Behind the front edge of a desk, a short coupling carries the removable crank and turns the drive. Datum: its front end. There it runs in a plastic bearing 49 mm long, whose bore opens from 12.3 mm at the front to 13.3 mm at the rear, behind a lip with a 10 mm opening that keeps it from coming forward. The crank's 8 mm hexagon shaft slides in from the front, to 75.7 mm when parked and 45.7 mm in use. A sprung ball on one flat, 3 mm across and standing 0.8 mm proud, must click at 68.7 and 38.7 mm. From behind, the drive's 8 mm hexagon rod reaches forward to 86.6 mm; a collar on the rod will back up your rear end, anywhere up to 300 mm. Torque reaches 15.75 N m when the crank is forced, with 13.5 N m of bending at the front. One a desk, 20,000 a year.

The piece needs a hexagon inside, for two shafts, and a round outside to run in the bearing. An aluminium extrusion gives both in one section, so the only work is cutting and two holes.

The outside is 12 mm and the bore 8.25 across flats, 0.25 over the shafts so that the crank slides by hand. That leaves 1.24 mm of wall at the corners. Torsion of 15.75 N m gives about 64 MPa, peaking near 250 at the holes' edges, where I accept local yielding, and the bending about 110 MPa at the front. I choose 6061-T6 for its yield of about 240 MPa, and anodise it for wear.

At 168 mm long it covers 81 mm of the drive's rod. Two 2.5 mm holes through one wall, at 38.7 and 68.7 mm, catch the 3 mm ball. Being smaller than the ball, they let it seat on the rim and ride out again when the crank is pulled. Both are in one flat, so a crank that has been taken off clicks in only one of the six ways it goes back in; in the others only friction holds it, and the user must draw it out and turn it by 60° at a time until it clicks.

CAD program (CadQuery, mm):

```python
"""Crank tube."""

import math

import cadquery as cq

RUN_PLAY = 0.3
SLEEVE_D = 12
SLEEVE_L = 168
ARM_Y = -413
HOLDER_Y = -397
HOLDER_T = 3
SLEEVE_HEX = 8.25
PULL = 30
PLUNGER_Z = 83
CLICK_D = 2.5
ARM_FLOOR = 5
SLEEVE_Y, STUB_Y = HOLDER_Y + HOLDER_T + RUN_PLAY, ARM_Y + ARM_FLOOR
CLICKS = [STUB_Y + PLUNGER_Z - SLEEVE_Y - out for out in (0, PULL)]


def make_sleeve(length):
    return (
        cq.Workplane("XY")
        .circle(SLEEVE_D / 2)
        .polygon(6, SLEEVE_HEX / math.cos(math.pi / 6))
        .extrude(length)
    )


clicks = (  # for the plunger's ball
    cq.Workplane("XZ", origin=(0, -SLEEVE_D / 2, 0))
    .pushPoints([(0, z) for z in CLICKS])
    .circle(CLICK_D / 2)
    .extrude(-SLEEVE_D / 2)
)
tube = make_sleeve(SLEEVE_L).cut(clicks)

result = tube
```
